The coil of a small brake magnet needs a former that insulates it from the iron and leads its ends out. Take z from the floor of the iron's groove.

- Groove: 23 to 37 mm diameter, 15.5 mm deep. A slot 5 mm wide leads from it to the rim, at radius 25 mm, on the −x side.
- Winding: 1380 turns of 0.2 mm enamelled wire, up to 36.2 mm across.
- The start of the wire, at the innermost layer, must get out without crossing later layers.
- A socket sits in the slot. Its rib, 1.1 mm wide and 1 mm high, lies at z = 13.9 to 14.9, from radius 20.2 to 22.9 mm, and must be held sideways.
- Nothing may stand above the groove's mouth. Coil and joints are cast in epoxy afterwards.
- 24 V, 8 W of heat, flame-retardant; 40,000 a year.

Every tenth of wall takes room from the copper. The barrel is 1.1 mm thick at the front, thinning to 0.9 mm with the bore's draft, and the cheeks are 1.0 mm, thinning to 0.9 mm at their rims. That leaves 5.4 × 12.9 mm for the winding. The bare copper fills 62 % of it, so the wire must be laid in neat layers.

PBT-GF30 V0 is moulded with two slides for the winding room. The part clears the groove by 0.1 mm inside and 0.2 mm outside.

The front cheek ends in a fork, 4.4 mm wide, that lies in the iron's slot. Its 1.2 mm slit starts next to the barrel, so the first turn leaves straight outward, and its outer part guides the socket's rib.

The melt enters at the fork's tips. Gate marks there lie in the open slot instead of on a rim with 0.2 mm of room. The fork is 1.1 mm thick to feed the cheek, and still ends 0.4 mm below the groove's mouth.

The model, in CadQuery:

```python
"""Brake bobbin. Its front cheek ends in a fork. The slit leads the start of the winding out past the later layers, and takes the socket's rib."""

from math import radians, tan
import cadquery as cq

DRAFT = 1
COIL_GROOVE_D = (23, 37)
BOBBIN_T = 1
BARREL_T = 1.1
BOBBIN_L = 14.9
BOBBIN_PLAY = 0.1
FORK_R = 24
FORK_W = 4.4
FORK_SLIT = 1.2
FORK_RISE = 0.2


def slope(angle):
    return tan(radians(angle))


def winding_room(outer):
    """Corners (radius, z) of the room between the bobbin's cheeks, which open outward by their draft."""
    inner = COIL_GROOVE_D[0] / 2 + BOBBIN_PLAY + BARREL_T
    cheek = BOBBIN_T - (outer - inner) * slope(DRAFT)
    return [(outer, cheek), (inner, BOBBIN_T), (inner, BOBBIN_L - BOBBIN_T), (outer, BOBBIN_L - cheek)]


def bobbin_slit():
    """Through the front cheek, from the barrel outward."""
    start = -COIL_GROOVE_D[0] / 2 - BOBBIN_PLAY - BARREL_T - 0.4
    return (
        cq.Workplane("XY", origin=(start - FORK_R, 0, BOBBIN_L - BOBBIN_T))
        .box(FORK_R, FORK_SLIT, BOBBIN_T + FORK_RISE, centered=(False, True, False))
    )


inner, outer = COIL_GROOVE_D[0] / 2 + BOBBIN_PLAY, COIL_GROOVE_D[1] / 2 - 2 * BOBBIN_PLAY
cheek = winding_room(outer)[0][1]

bobbin = (
    cq.Workplane("XZ")
    .polyline([(inner + BOBBIN_L * slope(0.6), 0), (outer, 0), *winding_room(outer), (outer, BOBBIN_L), (inner, BOBBIN_L)])
    .close()
    .revolve(360, (0, 0), (0, 1))
    # where the barrel meets the cheeks
    .edges("%CIRCLE")
    .edges(cq.selectors.RadiusNthSelector(2))
    .fillet(0.4)
)
fork = (
    cq.Workplane("XY", origin=(-FORK_R, 0, BOBBIN_L - cheek))
    .box(FORK_R - outer + 1, FORK_W, cheek + FORK_RISE, centered=(False, True, False))
)

result = bobbin.union(fork).cut(bobbin_slit())
```
